Job: the upright pivot of a mower's front caster, which also tells a sensor when the nose is lifted. Datum is the underside of the fork's crown, heights upward.

The fork grips the stem from 0 to 12 in a 7.94 mm hole. Below 0 the caster wheel passes: its 35 mm radius is centred 20 behind and 37 below. From 13.6 to 34 the stem turns and slides in a plastic bush of 8.1 mm bore. When the nose is lifted, stem and wheel must drop 10 mm and then hang on a retaining clip for a 6 mm groove, 0.7 thick. A 6 x 3 mm magnet sits on the upper end, with its lower face at 47.

The wheel's centre takes 100 N up and 70 N backward at worst. Water and soil reach the stem. Quantity: 60,000 a year.

The stem bends most where it leaves the bush, 13.6 mm above the datum. There the wheel's forces make 100 x 20 + 70 x 50.6 = 5.5 N m. On an 8 mm section of 50 mm³ that is 110 MPa. Stainless 304 yields at about 205 MPa even when soft, and it does not rust in wet soil.

At 60,000 a year the stem is headed from wire, which wastes far less steel than turning a 12 mm bar down to 8. Only the clip's groove is turned.

The 12 mm head bears under the crown, so the fork can't pull off when the caster hangs. It is 2.5 mm thick and leaves about 2 mm to the wheel. The groove starts at 44, which is 10 mm above the bush, and so sets the drop. The shank ends at 47 with a small chamfer and a flat face for the magnet.

CAD program (build123d, mm):

```python
"""Caster stem."""

from build123d import *

CASTER_DROP = 10
STEM_D = 8
STEM_Z = (72, 119)
BUSH_Z = (85.6, 106)


def polygon(points, r=0):
    face = Face(Wire.make_polygon([(*p, 0) for p in points]))
    face = face if face.normal_at().Z > 0 else Face(Wire.make_polygon([(*p, 0) for p in points[::-1]]))
    return face.fillet_2d(r, face.vertices()) if r else face


def section(points, r=0):
    """A half section (radius, height) that stands ready to be revolved about z."""
    return Plane.XZ * polygon(points, r)


def pin_profile(d, length, head, groove_d, groove_at):
    """A headed pin that rises from z = 0, with the groove for a clip."""
    r = d / 2
    return [(0, -2.5), (head / 2 - 0.4, -2.5), (head / 2, -2.1), (head / 2, 0), (r, 0), (r, groove_at), (groove_d / 2, groove_at), (groove_d / 2, groove_at + 0.8), (r, groove_at + 0.8), (r, length - 0.5), (r - 0.5, length), (0, length)]


STEM = (STEM_D, STEM_Z[1] - STEM_Z[0], 12, 6, BUSH_Z[1] + CASTER_DROP - STEM_Z[0])

with BuildPart() as stem:
    revolve(section(pin_profile(*STEM)), Axis.Z)

result = stem.part
```
